- Job: end the downward travel of a sprung wheel carrier softly, when a mobile robot is lifted or a wheel hangs over a hole.
- Datum: the top face of the chassis plate.
- An upright steel post, 16 mm in diameter, stands on that face. The stop sits round it and must stay down by itself.
- The carrier slides on the post. Its underside is 36.5 mm above the datum at rest, and must stop after dropping 14 mm.
- Round the post, the carrier's underside has an opening 28.8 mm in diameter, with a ball bushing inside that must not be touched. The bushing's lower end lies 2 mm above the underside.
- The plate ends 25 mm from the post's axis.
- Load: 50 N at rest on each stop, from the hanging wheel and its spring, with a knock on arrival.
- Dry indoor air.
- 400 a year.

The stop has to be soft, grip a post and bear on a ring outside the bushing. A plain length of NBR rubber tube does all three at rest and needs no mould, only a square cut.

The length follows from the travel: 36.5 − 14 = 22.5 mm. The bore is 15.6 mm, 0.4 mm under the post, so the tube grips and stays on the plate.

The outside is 34 mm. That leaves a ring 2.6 mm wide against the carrier, outside its 28.8 mm opening. A tube of 27 mm would slip into the opening and push on the bushing. Inside the ring, the tube's wall lies under the bushing, 2 mm clear of it when the carrier first touches the rubber. The ring's area is about 256 mm², so 50 N presses with 0.2 MPa, which is light for rubber. The stop also stays 8 mm inside the plate's edge.

The knock is another matter. With rubber of about 5 MPa, the tube's stiffness is 57 N/mm if only the rubber under the ring works, and 159 N/mm if the whole wall does. At rest the ring therefore sinks less than 1 mm. A free drop brings about 50 N × 14 mm = 700 N mm, and presses the ring in by √(2 × 700 / 159) = 3 mm to √(2 × 700 / 57) = 5 mm. The wall inside the ring isn't pressed down as far, so the 2 mm can close and the rubber can hit the bushing. As drawn, the stop doesn't safely keep off it. Cut the tube to 20.5 mm and glue a flat steel washer on top, 34 mm outside, 17 mm inside and 2 mm thick. The carrier still stops at 22.5 mm, and the washer holds the whole wall 2 mm below the bushing, however far the rubber gives.

CAD program (CadQuery, mm):

```python
"""Lower stop."""

import cadquery as cq

PLATE_Z = 100
PLATE_T = 6
PLATE_TOP = PLATE_Z + PLATE_T
GUIDE_D = 16
WHEEL_DROOP = 14
CARRIER_Z = 142.5
LOWER_STOP_D = 34
STOP_BORE = GUIDE_D - 0.4
LOWER_STOP = CARRIER_Z - WHEEL_DROOP - PLATE_TOP
outside = LOWER_STOP_D
inside = STOP_BORE
length = LOWER_STOP

result = (
    cq.Workplane("XY")
    .circle(outside / 2)
    .circle(inside / 2)
    .extrude(length)
)
```
